- Two parallel beams join the claws of a robot's sack gripper to its centre plate. 400 beams a year.
- Datum: the beam's middle, x along it.
- Centre plate: lies on top, held by M6 screws at x = ±45.
- Claw frames: hang underneath, each on two M6 screws per beam, at x = 92 and 177 on one side and mirrored on the other.
- For wider sacks the user slides each frame up to 60 mm outward, to any place, with a hex key and no drilling.
- 40 mm from the centre plate down to the claw frames.
- Worst bending beside the centre plate: 40 N m per beam, frames in their inner place.
- Hose clips need an M6 fixing on top at x = ±200.
- Dust and knocks; hands come near the ends. Keep it light.

Stepless setting without drilling is what slotted profile is made for. A stock 40 x 40 section in 6063-T6 with 8 mm slots fills the 40 mm height, and its M6 slot nuts serve the plate above, the claws below and the hose clips alike. The only work is a saw cut, then anodising.

The length is 500 mm. At the widest setting the outer screw stands at x = 177 + 60 = 237, and its 22 mm nut reaches 248, just inside the end at 250.

The section has a second moment of about 10 cm⁴, so 40 N m gives 40,000 / 5,200 = 8 MPa. With the claws 60 mm further out the stress stays low. The hollow section weighs about 2 kg/m, or 1 kg a beam.

The profile's long edges come already broken from the mill. The sawn ends are sharp, but the 6.8 mm core bore takes the peg of a stock plastic cap.

The model, in CadQuery:

```python
"""Gripper beam, from its middle. Its length, the brief's x, lies along Z here."""

import cadquery as cq

BEAM_L = 500
BEAM_SLOT = [(20, -4.5), (19.5, -4), (15.5, -4), (15.5, -10), (13, -10), (7.5, -4.5), (7.5, 4.5), (13, 10), (15.5, 10), (15.5, 4), (19.5, 4), (20, 4.5), (20, 18), (18, 20)]
BEAM_BORE, BEAM_HOLLOW = 6.8, [(11.5, 11.5), (18, 11.5), (18, 18), (11.5, 18)]


def quarter(points, k):
    """The points, turned k quarter turns about the origin."""
    for _ in range(k):
        points = [(-y, x) for x, y in points]
    return points


def beam_section():
    """The profile's outline and its hollows."""
    return [p for k in range(4) for p in quarter(BEAM_SLOT, k)], [quarter(BEAM_HOLLOW, k) for k in range(4)]


skin, hollows = beam_section()
section = cq.Workplane("XY").polyline(skin).close().moveTo(0, 0).polygon(12, BEAM_BORE)
for hollow in hollows:
    section = section.polyline(hollow).close()
beam = section.extrude(BEAM_L / 2, both=True)

result = beam
```
